Your part lifts the cutting unit of a robotic mower when the owner turns a dial. It turns 70° each way about a fixed upright collar.

Heights count from the chassis floor, in mm. The collar's radius is 36.7 at most, and 40.5 at its foot, up to height 8. The cutting unit slides inside it and can't turn. Two opposite pins on it, 6 thick, pass out through slots to a radius of 40.5. Their centres must rise from 21 to 56, evenly, as the drum turns anticlockwise seen from above.

A cap comes down over the drum, holds the pins from above and turns with it. The cap's roof is at 77 and its flange rests on yours at height 3. A fixed ring holds both flanges down at radius 53 to 55. Each pin presses down with up to 12 N. Dry room; 30,000 a year.

35 mm of lift over 140° means 0.25 mm for each degree. I cut two helical ramps with that pitch into a sleeve round the collar, one for each pin. They climb at about 20°, so a hand turns them easily in acetal, which slides well on the pins and on the collar without grease.

Everything above each ramp is left open to the top. The drum then leaves a two-part mould without slides, and the pins can be lowered in from above. The walls that remain between the ramps reach up to the cap's roof, and the cap can push against their sides to turn the drum.

The sleeve has an inner radius of 37 mm, 0.3 mm more than the collar, and is 3.8 mm thick at its root. At the bottom it steps outward over the collar's foot with 0.6 mm of play. A 3 mm flange of radius 55 mm rests on the chassis floor and carries the load.

The part in CadQuery (millimetres):

```python
"""Height drum."""

import math
import cadquery as cq

WALL = 3.0
FINE = 0.6  # draft of the sleeve's walls in degrees, reckoned over the drum's full height
TUB_WALL = 3.5
FRONT_FLOOR = 77.5
FLOOR_Z = FRONT_FLOOR + TUB_WALL
CUT_LOW = 20
CUT_HIGH = 55
RISE = 0.25
DIAL_HALF = (CUT_HIGH - CUT_LOW) / RISE / 2
CUP_Z = 19
CUP_PIN_Z = 63
CUP_PIN = 6
WIPER_OD = 75
WIPER_TOP = 86.5
COLLAR_FOOT_R, COLLAR_FOOT_TOP = WIPER_OD / 2 + WALL, WIPER_TOP + 2.5
DRUM_R = (37, 40.8)
DRUM_HIGH = 77
DRUM_FLANGE = 55
DRUM_STEP = (COLLAR_FOOT_R + 0.6, COLLAR_FOOT_TOP + 0.5 - FLOOR_Z)  # r, z of the recess over the collar's foot


def polar(radius, angle, centre=(0, 0)):
    return (centre[0] + radius * math.cos(math.radians(angle)), centre[1] + radius * math.sin(math.radians(angle)))


def tan(angle):
    return math.tan(math.radians(angle))


def ramp(half, lift, top, lean):
    """What lies over one of the drum's two helical ramps; its ends lean out by lean."""
    middle = (CUT_LOW + CUT_HIGH) / 2 + CUP_Z + CUP_PIN_Z - FLOOR_Z + lift
    sections = []
    for k in range(-6, 7):
        angle = half * k / 6
        along, out = cq.Vector(polar(1, 180 + angle)) * (lean * k / 6), cq.Vector(polar(1, 90 + angle))
        low = [out * r + cq.Vector(0, 0, middle - RISE * angle) for r in (DRUM_R[0] - 2, DRUM_R[1] + 2)]
        high = [cq.Vector(p.x, p.y, top) + along for p in low[::-1]]
        sections.append(cq.Wire.makePolygon(low + high, close=True))
    return cq.Solid.makeLoft(sections)


def pin_room():
    """How far a pin of the cutting unit reaches round the drum, in degrees, and how far a ramp lies from the pin's middle."""
    r = DRUM_R[0] + 0.2
    return math.degrees(math.asin(CUP_PIN / 2 / r)), CUP_PIN / 2 * math.hypot(1, math.degrees(RISE) / r)


(inner, outer), lean, (reach, drop) = DRUM_R, DRUM_HIGH * tan(FINE), pin_room()
wide, high = DRUM_STEP
way = cq.Workplane(obj=ramp(DIAL_HALF + reach, -drop, DRUM_HIGH + 2, 1.2))
drum = (
    cq.Workplane("XZ")
    .polyline([(inner, high), (wide - 0.15, high), (wide, 0), (DRUM_FLANGE, 0), (DRUM_FLANGE, WALL), (wide + WALL, WALL), (wide + WALL - 0.15, high + WALL),
               (outer, high + WALL), (outer - lean, DRUM_HIGH), (inner + lean, DRUM_HIGH)])
    .close()
    .revolve(360, (0, 0, 0), (0, 1, 0))
    .cut(way)
    .cut(way.rotate((0, 0, 0), (0, 0, 1), 180))
)

result = drum
```
